On each side of a press brake's ram, a backing strip must hold a 2 mm glued slideway liner against the side of a fixed way and let the fitter set the play to 0.05 mm. The way's side is 30 mm deep; the strip travels with a 300 mm high slide block whose wall stands 11.05 mm from the way, and there is 34 mm of room front to back. Three M10 set screws come through that wall, level with the middle of the way's depth, at mid-height and 76 mm above and below; their dog points are 7 mm in diameter and 5 mm long. Allow 2 kN of side force, 1 mm of take-up for wear, and 400 strips a year.

The room settles the thickness: 11.05 less 2 for the liner, 0.05 for play and 1 left free behind the strip leaves 8 mm. The free 1 mm lets the screws, not the wall, set the strip; as the liner wears, they are turned in and the strip moves away from the wall. The ends reach 74 mm past the outer screws. With 2 kN spread along the strip they carry 18 Nm, about 70 N/mm² at the weakest section, which suits C45 flat bar.

Bright bar is already flat and to size, so the strip is only sawn to 300 mm, the slide block's full height, and drilled. At 30 mm deep it backs the whole side of the way and keeps 2 mm free at front and rear.

Three flat-bottomed seats, 7.2 mm wide and 4 mm deep, take the dog points. The points are 5 mm long, so they bottom before the screw's thread touches the strip. They also carry the strip up and down with the ram, so it needs no other fastening. Blackening keeps rust off.

CAD program (build123d, mm):

```python
"""Gib. Carries the side liner, and hangs on the dog points of its three screws.
Origin on its back, where the screws enter, at mid-height; x points to the way.
y counts from the press's bend line, 80 mm in front of the strip's middle."""

import math
from build123d import *

JAW_FRONT = 95
WAY_FRONT = 65
SLIDE_H = 300
GIB_T = 8
GIB_SCREW = (10, 50, 7, 5)
GIB_SCREW_SEAT = 4
GIB_SCREWS = [((WAY_FRONT + JAW_FRONT) / 2, z) for z in (-76, 0, 76)]
X = Vector(1, 0, 0)
CUT = Mode.SUBTRACT


def facing(at, way, across=None):
    """A place whose z points along way."""
    return Plane(at, x_dir=across, z_dir=way).location


def both(half):
    return (-half, half)


def oblong(us, vs, r=0):
    return [(us[0], vs[0], r), (us[1], vs[0], r), (us[1], vs[1], r), (us[0], vs[1], r)]


def at_x(x, spots):
    return [(x, y, z) for y, z in spots]


def rounded_path(points, radii, closed):
    """Straight lines through points, with an arc at each corner that has a radius."""
    ends, arcs = [], []
    for k, (p, r) in enumerate(zip(points, radii)):
        if not r:
            ends.append((p, p))
            arcs.append([])
            continue
        back, on = (points[k - 1] - p).normalized(), (points[(k + 1) % len(points)] - p).normalized()
        half = math.acos(back.dot(on)) / 2
        ends.append((p + back * (r / math.tan(half)), p + on * (r / math.tan(half))))
        arcs.append([Edge.make_three_point_arc(ends[k][0], p + (back + on).normalized() * (r / math.sin(half) - r), ends[k][1])])
    edges = []
    for k in range(len(points) - (not closed)):
        a, b = ends[k][1], ends[(k + 1) % len(points)][0]
        edges += arcs[k] + ([Edge.make_line(a, b)] if (b - a).length > 1e-6 else [])
    return Wire(edges)


def outline(spots):
    """A sketch from corners (u, v) or (u, v, radius)."""
    return Face(rounded_path([Vector(*s[:2]) for s in spots], [s[2] if len(s) > 2 else 0 for s in spots], True))


def prism(plane, spots, span, mode=Mode.ADD):
    extrude(plane.offset(span[0]) * outline(spots), span[1] - span[0], dir=plane.z_dir, mode=mode)


def along_z(spots, span, mode=Mode.ADD):
    """Extrudes an (x, y) outline."""
    prism(Plane.XY, spots, span, mode)


def block(xs, ys, zs, mode=Mode.ADD):
    along_z(oblong(xs, ys), sorted(zs), mode)


def bosses(points, way, d, length, mode=Mode.ADD):
    with Locations(*[facing(p, way) for p in points]):
        Cylinder(d / 2, length, align=(Align.CENTER, Align.CENTER, Align.MIN), mode=mode)


def drill(points, way, d, depth):
    bosses(points, way, d, depth, CUT)


with BuildPart() as part:
    block((0, GIB_T), (WAY_FRONT, JAW_FRONT), both(SLIDE_H / 2))
    drill(at_x(0, GIB_SCREWS), X, GIB_SCREW[2] + 0.2, GIB_SCREW_SEAT)

result = part.part
```
